This is the cover between the round base of a tabletop android head and its neck. A metal column inside carries the head. Datum: centre of the base's top face, y to the back.

- Base: 230 mm across, with five 2.8 mm pilot holes for countersunk 4 mm wood screws at radius 74, at ±38°, ±115° and 180° from the front.
- Above: an 86 mm ring, its underside 119 mm up, centred at y 10. The cover ends just below it.
- Inside: column feet reach 54 mm to each side at the base; near the top, a harness rises 40 mm from the ring's axis.
- Speaker: 28 mm across, 5 deep, facing forward; front at y -27, 98 mm up.
- Back: a service hatch in a 64 x 64 mm opening, 18 to 82 mm up, with a gap of 0.3 mm all round. Its four 2.9 mm screws sit at x ±27, heights 27 and 65, on faces at y 41. Four upright slots in the hatch, 3 x 26 mm, 33 to 59 mm up, let cooling air in.
- Up to 16 W of heat must leave by convection.
- 100 a year.

The column bears the head, so this only has to cover, and a 2 mm wall does. At 100 a year I sinter it upright in PA12, then sand and paint it gloss white; a mould for this flared hollow with inner lugs would not pay.

The foot is 164 mm across, which brings the screw circle inside the flare. The wall then sweeps in to 88 mm at the top, 1 mm under the ring. Each base screw gets a 12 mm boss with a countersink 3 mm above the base, and an 8.2 mm way, 7 mm long, down to it through the flare. At 4 mm the countersinks would break out of the flare on their outer side, where the heads would stand 0.7 mm proud.

The speaker sits in a 28.3 mm pocket behind six 4 mm holes. Four lugs stand in from the walls beside the hatch opening and take its screws. Ten upright slots, 6 x 18 mm, go high in the back, where the warm air collects. Ten more of that size, five to a side and 20 to 38 mm up, let air in along with the hatch's four. If the 16 W lasts, the air inside settles about 40 K above the room, where the slots carry about 9 W and the wall passes about 7 W. With outlets 3 mm wide and only the hatch's inlets, the slots would carry about 2 W at 30 K and the wall about 5 W, so 16 W would bring it to some 60 K.

The model, in CadQuery:

```python
"""Pedestal. z counts from the tabletop, so the datum, the centre of the base's top face, lies at z 32."""

import math
import cadquery as cq

NECK_Y = 10
BASE_T = 29
FOOT_H = 3
BASE_TOP = FOOT_H + BASE_T
RIM_T = 2.5
PEDESTAL_WALL = 2
PEDESTAL_ROWS = [  # z, half width, y of the front, of the widest line and of the back, fullness of the front
    (BASE_TOP + RIM_T, 82, -82, 0, 82, 2), (37, 73, -73, 0, 75, 2), (43, 64, -64, 1, 68, 2), (53, 56, -55, 3, 62, 2),
    (70, 51, -45, 6, 59, 2.1), (95, 49, -36, 9, 58, 2.1), (125, 47, -33, 10, 57, 2.1), (150, 44, -33, 10, 54, 2)]
RIM_SCREW_R, RIM_SCREW_Z, RIM_BOSS, RIM_SCREW_ANGLES = 74, 35, 12, (38, -38, 115, -115, 180)  # degrees from the front
HATCH_W = 64
HATCH_Z = (50, 114)
HATCH_SCREWS = [(27, 59), (27, 97)]
HATCH_SEAT = 41
VENT_W = 6
OUTLETS = range(-54, 55, 12)  # degrees from the back
OUTLET_Z = (126, 144)
SIDE_INLETS = (*range(-120, -71, 12), *range(72, 121, 12))  # degrees from the back, clear of the hatch's lugs
SIDE_INLET_Z = (52, 70)
SPEAKER_D = 28
SPEAKER_Y = -27
SPEAKER_Z = 130
PILOT = 2.3


def bore(at, d, depth, lead=0.3):
    """A hole from a face towards the front, with a lead-in."""
    profile = [(0, 0), (d / 2 + lead, 0), (d / 2, -lead), (d / 2, -depth), (0, -depth)]
    return cq.Workplane("XY", origin=at).polyline(profile).close().revolve(360, (0, 0), (0, 1))


def around(radius, angle, z=0, y=0):
    """The point that lies angle degrees from the front, on a circle about (0, y)."""
    return cq.Vector(radius * math.sin(math.radians(angle)), y - radius * math.cos(math.radians(angle)), z)


def curve(rows):
    """Natural cubic spline through rows; gives the other columns for a value of the first."""
    xs, bends, ups = [r[0] for r in rows], [[0] * (len(rows[0]) - 1)], [0]
    for a, b, c in zip(rows, rows[1:], rows[2:]):
        p, q = b[0] - a[0], c[0] - b[0]
        pivot = 2 * (p + q) - p * ups[-1]
        bends.append([(6 * ((w - v) / q - (v - u) / p) - p * m) / pivot for u, v, w, m in zip(a[1:], b[1:], c[1:], bends[-1])])
        ups.append(q / pivot)
    bends.append(bends[0])
    for k in range(len(rows) - 2, 0, -1):
        bends[k] = [m - ups[k] * n for m, n in zip(bends[k], bends[k + 1])]

    def at(x):
        k = min(max(sum(v <= x for v in xs) - 1, 0), len(xs) - 2)
        step = xs[k + 1] - xs[k]
        t = min(max((x - xs[k]) / step, 0), 1)
        return [(1 - t) * u + t * v + step ** 2 / 6 * (((1 - t) ** 3 - 1 + t) * m + (t ** 3 - t) * n) for u, v, m, n in zip(rows[k][1:], rows[k + 1][1:], bends[k], bends[k + 1])]
    return at


def oval(row, angle, back):
    """The point of a level section that lies angle degrees from the front; back: the fullness of its rear half."""
    half, front, mid, rear, full = row
    s, c = math.sin(math.radians(angle)), math.cos(math.radians(angle))
    n, depth = (full, mid - front) if c > 0 else (back, rear - mid)
    r = (abs(s) ** n + abs(c) ** n) ** (-1 / n)
    return half * r * s, mid - depth * r * c


def lofted(rings, angles):
    wires = [cq.Wire.assembleEdges([cq.Edge.makeSpline(ring[:-1], periodic=True, parameters=list(angles))]) for ring in rings]
    return cq.Workplane(obj=cq.Solid.makeLoft(wires))


def pedestal_form(wall=0):
    """The pedestal's flare, or with a wall the room in it."""
    row, angles, rings = curve([(k, *r) for k, r in enumerate(PEDESTAL_ROWS)]), range(-180, 181, 15), []
    for k in range(4 if wall else 0, 3 * len(PEDESTAL_ROWS) - 2):
        z, half, front, mid, back, full = row(k / 3)
        rise, widen = (b - a for a, b in zip(row(k / 3 - 0.05)[:2], row(k / 3 + 0.05)[:2]))
        inward, down = (wall * v / math.hypot(rise, widen) for v in (rise, -widen))
        level = z - down + (wall if z >= PEDESTAL_ROWS[-1][0] else 0)
        rings.append([cq.Vector(*oval((half - inward, front + inward, mid, back - inward, full), a, 2), level) for a in angles])
    return lofted(rings, angles)


RIM_SCREWS = [around(RIM_SCREW_R, a) for a in RIM_SCREW_ANGLES]

outside, room = pedestal_form(), pedestal_form(PEDESTAL_WALL)
rim = cq.Workplane(obj=cq.Solid.extrudeLinear(outside.faces("<Z").val(), cq.Vector(0, 0, -RIM_T)))
speaker_boss = cq.Workplane("XZ", origin=(0, SPEAKER_Y + 3, SPEAKER_Z)).circle(SPEAKER_D / 2 + 1.5).extrude(15)
screw_bosses = cq.Workplane("XY", origin=(0, 0, BASE_TOP - 1)).pushPoints(RIM_SCREWS).circle(RIM_BOSS / 2).extrude(20)
foot = cq.Workplane(obj=cq.Solid.extrudeLinear(room.faces("<Z").val(), cq.Vector(0, 0, -10)))
hatch = (
    cq.Workplane("XY", origin=(0, 50, sum(HATCH_Z) / 2))
    .box(HATCH_W, 50, HATCH_Z[1] - HATCH_Z[0])
    .edges("|Y")
    .fillet(5)
)

lugs = cq.Workplane("XY")  # for the hatch
for x, z in HATCH_SCREWS:
    lug = cq.Workplane("XY", origin=(x - 3.5, HATCH_SEAT - 8, z - 4)).box(60 - (x - 3.5), 8, 8, centered=False)
    lugs = lugs.union(lug.cut(bore((x, HATCH_SEAT, z), PILOT, 8)))
lugs = lugs.mirror("YZ", union=True).intersect(pedestal_form(PEDESTAL_WALL / 2))

part = (
    outside.union(rim)
    .cut(room.cut(speaker_boss).cut(screw_bosses))
    .cut(foot.cut(screw_bosses))
    .cut(hatch)
    .union(lugs)
)

for angles, (low, high) in ((OUTLETS, OUTLET_Z), (SIDE_INLETS, SIDE_INLET_Z)):  # warm air leaves high in the back, cool air enters low in the sides
    for angle in angles:
        plane = cq.Plane(around(35, 180 + angle, (low + high) / 2, NECK_Y), cq.Vector(0, 0, 1), around(1, 180 + angle))
        part = part.cut(cq.Workplane(plane).slot2D(high - low, VENT_W).extrude(30))

speaker_seat = (0, SPEAKER_Y, SPEAKER_Z)
part = (
    part.cut(bore((0, SPEAKER_Y + 3, SPEAKER_Z), SPEAKER_D + 0.3, 3))
    .cut(cq.Workplane("XZ", origin=speaker_seat).circle((SPEAKER_D - 4) / 2).extrude(2))
    .cut(cq.Workplane("XZ", origin=speaker_seat).polarArray(6.5, 90, 360, 6).circle(2).extrude(12))
)

part = (
    part.copyWorkplane(cq.Workplane("XY", origin=(0, 0, RIM_SCREW_Z)))
    .pushPoints(RIM_SCREWS)
    .circle(8.2 / 2)
    .cutBlind(7)
    .pushPoints(RIM_SCREWS)
    .cskHole(4.5, 8, 90, 6)
)

result = part
```
